- Two posts hold the ends of a bracing rod on a robot's roof. The rod keeps the winch base from rocking.
- The posts stand 170 mm apart on level seats, the rear seat 12 mm higher than the front one.
- The rod is 10 mm stainless steel. Its axis crosses each post's axis 14 mm above the seat.
- An M5 screw from above goes into a thread in each seat, and passes through a 5.5 mm hole in the rod.
- The front post stands in an 18 mm hole in the roof sheet.
- Strap pull on the winch puts about 60 N, upward, on the front post, and so 10 N m on the rear one.
- Indoor use, with knocks.
- One robot a year, two posts each.

Both seats are level but the rod climbs 12 mm in 170, so its hole is tilted by 4°. The tilt is the same at either end, and one design serves for both posts.

The post is turned from 16 mm stainless bar, like the rod, and needs no coating. It clears the 18 mm hole in the roof by 1 mm all round. The 10.1 mm cross hole leaves about 3 mm of wall on each side. At 26 mm high there are 7 mm of metal above the rod, for the screw's head to press on.

A 5.5 mm hole runs down the axis. The screw passes through post and rod into the seat, so it clamps the post and pins the rod at once. The ends are chamfered by 1 mm, so the 10 N m tips the rear post on a 7 mm radius: 10 / 0.007 = 1.4 kN in the screw, well within an M5.

The part in build123d (millimetres):

```python
"""Stay post."""

from math import atan2, degrees
from build123d import *

Y = Vector(0, 1, 0)
Z = Vector(0, 0, 1)
DOWN = (Align.CENTER, Align.CENTER, Align.MAX)
CLEAR = {3: 3.4, 4: 4.5, 5: 5.5, 6: 6.6, 8: 9.0}
LEAD_IN = 0.4
WINCH_BASE_T = 12
STAY_D, STAY_Y, STAY_POST, STAY_POST_H, STAY_EYE = 10, (86, 256), 16, 26, 14
STAY_TILT = degrees(atan2(WINCH_BASE_T, STAY_Y[1] - STAY_Y[0]))


def on(origin, z=Z, x=None):
    """A place whose z axis points along z."""
    return Location(Plane(Vector(origin), x_dir=x, z_dir=z))


def top(z, points):
    return [Pos(x, y, z) for x, y in points]


def drill(d, depth, places):
    with Locations(*places):
        Cylinder(d / 2, depth, align=DOWN, mode=Mode.SUBTRACT)


def outline(corners):
    """A face through (x, y) corners; (x, y, r) is rounded."""
    with BuildSketch() as sketch:
        Polygon(*[c[:2] for c in corners], align=None)
        for x, y, r in (c for c in corners if len(c) == 3):
            fillet(sketch.vertices().sort_by_distance((x, y, 0))[0], r)
    face = sketch.sketch.face()
    return face if face.normal_at().Z > 0 else -face


def steps(*sections, start=0.0, edge=LEAD_IN):
    """The (r, z) line of a stepped shaft from its (diameter, length) sections, with both ends chamfered."""
    line, z = [], start
    for d, length in sections:
        line += [(d / 2, z), (d / 2, z + length)]
        z += length
    (r0, z0), (r1, z1) = line[0], line[-1]
    return [(r0 - edge, z0), (r0, z0 + edge), *line[1:-1], (r1, z1 - edge), (r1 - edge, z1)] if edge else line


def spun(outside, inside=None):
    """The half section of a turned piece, to revolve about Z."""
    inside = inside or [(0, outside[0][1]), (0, outside[-1][1])]
    return Plane.XZ * outline([*outside, *inside[::-1]])


STAY_PILLAR = (steps((STAY_POST, STAY_POST_H), edge=1),)

way = Y.rotate(Axis.X, STAY_TILT)
with BuildPart() as p:
    revolve(spun(*STAY_PILLAR))
    drill(CLEAR[5], STAY_POST_H, top(STAY_POST_H, [(0, 0)]))
    drill(STAY_D + 0.1, 2 * STAY_POST, [on(Z * STAY_EYE + way * STAY_POST, way)])

result = p.part
```
